- Stops fingers that reach through an engine bay's rear grille from touching hot or moving parts. We ask for 200 mm of distance wherever the grille is open, and the parts are closer.
- Datum: x from the machine's centreline, z from the ground.
- Openings: from x = -947 to 947 and z = 689 to 1,201.
- Silencer: from x = -420 to 0, 47 mm inside the grille. A fan turns near x = -650.
- Cooler: its hot core faces the space behind the openings right of the duct, from 75 mm inside the grille.
- Six M6 bosses stand 10 mm in from the grille, at x = -704, -264 and 176, z = 660 and 1,186.
- A heat mat, 540 x 490 x 6 mm, is bonded to the inner face, centred at x = -210, z = 922.
- Limits: a duct at x = -802, the deck at z = 638, the roof at z = 1,242, and under it a ledge of the hood at z = 1,209, from x = -453 to -416.
- One per machine, 120 a year.

A second mesh of 8 mm squares would stop fingers, since it needs only 15 mm of distance (ISO 13857). But the silencer is only 47 mm behind the grille, and a mesh would let its heat through and could not carry the mat. The guard is therefore a blank sheet, and the openings beyond its ends stay free for air.

Right of the duct the guard alone leaves a miss: through two columns of 46 x 32 mm openings, fingers reach the cooler's core at 75 mm, where 200 mm is asked for, and it can burn them. The guard can't pass the duct, and a blank sheet beyond it would shut off air that the cooler draws in there. We therefore ask the rear panel's designer to replace these 18 openings with 10 mm round holes at 14 mm pitch, 9 across and 36 high, from x = -941 to -819 and z = 695 to 1,195. Such holes need only 20 mm of distance (ISO 13857), so they keep fingers 55 mm short of the core. Their 25,400 mm2 pass about as much air as the openings' 26,500 mm2. The panel doesn't have these holes yet, and it must have them before the machine is made.

It runs from x = -795 to 264. The right end stops 7 mm short of the duct. The left end lies 264 mm past the silencer, beyond the 200 mm asked for. From z = 640 to 1,206 it covers every row of openings.

The sheet is 2 mm DC01, laser-cut and flat, about 9 kg. Its screws are driven from the engine's side, so it comes off with the rear panel; together they weigh about 34 kg, which takes two people. Six 6.6 mm holes take the M6 screws near its upper and lower edges, outside the mat. The corners have an 8 mm radius for handling. With 2 mm of sheet and 6 mm of mat behind the bosses, 29 mm of air is left to the silencer.

The part in CadQuery (millimetres):

```python
"""Engine guard."""

import cadquery as cq

CLEAR = {3: 3.4, 4: 4.5, 5: 5.5, 6: 6.6, 8: 9, 10: 11, 12: 13.5, 16: 17.5}  # clearance holes, ISO 273
RAIL_Z, DECK_T = (550, 630), 8
DECK_Z = RAIL_Z[1] + DECK_T
GUARD_X = (-795, 264)
GUARD_Z = (DECK_Z + 2, 1206)
GUARD_T = 2
GUARD_SCREWS = [(x, z) for x in (-704, -264, 176) for z in (660, 1186)]

result = (
    cq.Workplane("XZ", origin=(sum(GUARD_X) / 2, 0, sum(GUARD_Z) / 2))
    .rect(GUARD_X[1] - GUARD_X[0], GUARD_Z[1] - GUARD_Z[0])
    .extrude(GUARD_T)
    .edges("|Y")
    .fillet(8)
    .faces("<Y")
    .workplane(origin=(0, 0, 0))
    .pushPoints(GUARD_SCREWS)
    .hole(CLEAR[6])
)
```
